On the front tab of an 8 mm aluminium plate we need a sturdy housing for a plastic sleeve. The sleeve guides a loose 10 mm steel pin square through the plate into the chamber that the unit hangs from.

Heights are from the plate's inner face; the other face lies against the chamber. The sleeve is 22 mm in outside diameter, plus 0.1 mm for a press fit, and steps down to 20.9 mm over its top 1.5 mm. It starts 7.5 mm below the inner face, ends 30 mm above it and goes in from the chamber side. Pulling the pin out drags the sleeve away from the chamber, and it must not follow. The plate can be bored to suit, and nothing else stands within 15 mm of the axis.

The pin may push sideways with 100 N. The housing gets knocked when the unit is set down or slid on. Clean indoor air. 400 units a year, one in each.

Knocks and a press fit call for metal, and 303 stainless turns well and needs no paint. The bush is 26 mm in diameter and 30 mm high above the plate, which leaves a 2 mm wall round the 22 mm bore.

Below, a spigot 25 mm in diameter and 7.5 mm long presses into the plate with 0.06 mm of interference. It stops 0.5 mm short of the chamber face, so it never holds the plate off. The step to 26 mm seats on the plate and sets the height.

At the top the bore narrows to 21 mm over the last 1.5 mm. This lip stops the sleeve when the pin is pulled out, so the sleeve does not depend on its press fit alone. The bore is open from below, where the sleeve goes in.

Chamfers of 0.5 mm start the spigot in its hole and take the sharp edge off the top.

The model, in CadQuery:

```python
"""Locating bush."""

import cadquery as cq

BUSH_D = 26
BUSH_H = 30
BUSH_SEAT = 25
BUSH_SPIGOT = 7.5
BUSH_BORE = 22
BUSH_GRIP = 0.06
BUSH_LIP = (21, 1.5)  # bore and depth of the lip that keeps the liner in

result = (
    cq.Workplane("XY")
    .circle(BUSH_D / 2)
    .extrude(BUSH_H)
    .faces("<Z")
    .workplane()
    .circle((BUSH_SEAT + BUSH_GRIP) / 2)
    .extrude(BUSH_SPIGOT)
    .faces("<Z or >Z")
    .edges()
    .chamfer(0.5)
    .faces("<Z")
    .workplane()
    .cboreHole(BUSH_LIP[0], BUSH_BORE, BUSH_SPIGOT + BUSH_H - BUSH_LIP[1])
)
```
